- Carries a belt pulley outside a robot's elbow gear and drives the gear's wave generator inside.
- Datum: gear flange face, z = 0, z into the gear.
- Pulley: bore Ø8, from z = −17.5 to −4.5, held by two M3 set screws.
- Lip seal 12 × 18 × 3, from z = −1 to 2.
- Ball bearing 10 × 22 × 6, from z = 2.5 to 8.5.
- Wave generator: bore Ø8 with a flat 3.6 mm from the axis, from z = 8.5 to 27.
- Ball bearing 7 × 17 × 5, from z = 27 to 32, then a washer and an M3 screw that hold the stack.
- Both bearings have C3 clearance.
- Torque 0.8 N m peak; belt load 100 N at z = −11; up to 4,210 rpm, in grease.
- 400 needed each year.

Strength is not the issue: 0.8 N m on a Ø8 shaft gives under 10 MPa of shear, and the belt's pull about 30 MPa of bending. Running true and sealing well at 4,210 rpm decide the shape.

The shaft steps down from a Ø12 collar, so everything inside the gear slides on from one end. The collar stops the near bearing and is the seal's track. At 2.6 m/s the lip would groove soft steel, so the track is induction hardened and ground; 42CrMo4 allows that. A groove of Ø9.6 × 1.1 mm lets the wheel run out beside the collar.

The bearing seats are ground to k5, 0.001 to 0.007 mm over nominal, a light press that C3 clearance allows for. The model draws them 0.008 mm over: that is the mean grip, as a bearing's bore is itself up to 0.008 mm under nominal. Each step ends 0.2 mm short of its neighbour, so the end screw clamps the bearings and wave generator, not the shaft's own shoulder.

Two flats, 0.4 mm deep, drive the pulley and the wave generator. Keyways would cut deeper into so thin a shaft.

The model, in CadQuery:

```python
"""J3 input shaft."""

import cadquery as cq

LEAD_IN = 0.5
PLAY = 0.04  # off the diameter of every pilot
INPUT_GRIP = 0.008  # of the small bearings on the input shafts, which have C3 clearance for it: ground k5 on the shaft, M7 in the housing
PITCH = 0.5  # M3

GEAR_LENGTH = 27
FLAT = 0.4
PULLEY_BORE, PULLEY_LENGTH = 8, 13
INPUT_BEARING_BORE, INPUT_BEARING_WIDTH = 10, 6  # 6900
TAIL_BEARING_BORE, TAIL_BEARING_WIDTH = 7, 5  # 697

INPUT_SEAL_D = 12
INPUT_FLANGE = 4
INPUT_BEARING_Z = 2.5
INPUT_NOSE = INPUT_BEARING_Z + INPUT_BEARING_WIDTH


def step_out(r, z, way):
    """The two corners of a chamfer on a shaft of radius r that ends at z; way points along the shaft."""
    return [(r - LEAD_IN, z), (r, z + way * LEAD_IN)][::way]


INPUT_SEAT = -INPUT_FLANGE - 0.5  # of the pulley
INPUT_END = INPUT_SEAT - PULLEY_LENGTH
INPUT_R, SHORT = (PULLEY_BORE - PLAY / 2) / 2, 0.2  # each step of an input shaft ends short, so that its end screw clamps both bearings and the wave generator
UNDERCUT_D, UNDERCUT_WIDTH = INPUT_BEARING_BORE - 0.4, 1.1  # the ground seat runs out before the collar, whose seal track is hardened and ground

collar = INPUT_SEAL_D / 2
near = (INPUT_BEARING_BORE + INPUT_GRIP) / 2
tail = (TAIL_BEARING_BORE + INPUT_GRIP) / 2
hub = INPUT_NOSE - SHORT
step = GEAR_LENGTH - SHORT
end = GEAR_LENGTH + TAIL_BEARING_WIDTH - SHORT

profile = [
    (0, INPUT_END),
    *step_out(INPUT_R, INPUT_END, 1),
    (INPUT_R, INPUT_SEAT),
    *step_out(collar, INPUT_SEAT, 1),
    (collar, INPUT_BEARING_Z - 0.3),
    (collar - 0.3, INPUT_BEARING_Z),
    (UNDERCUT_D / 2, INPUT_BEARING_Z),
    (UNDERCUT_D / 2, INPUT_BEARING_Z + UNDERCUT_WIDTH),
    (near, INPUT_BEARING_Z + UNDERCUT_WIDTH),
    *step_out(near, hub, -1),
    (INPUT_R, hub),
    (INPUT_R, step - 0.5),
    (tail, step),
    *step_out(tail, end, -1),
    (0, end),
]
shaft = cq.Workplane("XZ").polyline(profile).close().revolve(360, (0, 0, 0), (0, 1, 0))

# end screw
screw_d, depth = 3, 8.5
core = (screw_d - PITCH) / 2
drilled = depth + 2 * PITCH  # depth of the drill's full diameter
end_screw = (
    cq.Workplane("XZ", origin=(0, 0, end))
    .polyline(
        [
            (0, 0.5),
            (screw_d / 2, 0.5),
            (screw_d / 2, -depth),
            (core, -depth),
            (core, -drilled),
            (0, -drilled - 0.6 * core),
        ]
    )
    .close()
    .revolve(360, (0, 0, 0), (0, 1, 0))
)
shaft = shaft.cut(end_screw)

# input flats
for a, b in [(INPUT_END, INPUT_SEAT - 1), (INPUT_NOSE + 0.5, GEAR_LENGTH)]:
    flat = cq.Workplane("XY", origin=(INPUT_R - FLAT, 0, a)).box(
        5 - (INPUT_R - FLAT), 8, b - a, centered=(False, True, False)
    )
    shaft = shaft.cut(flat)

result = shaft
```
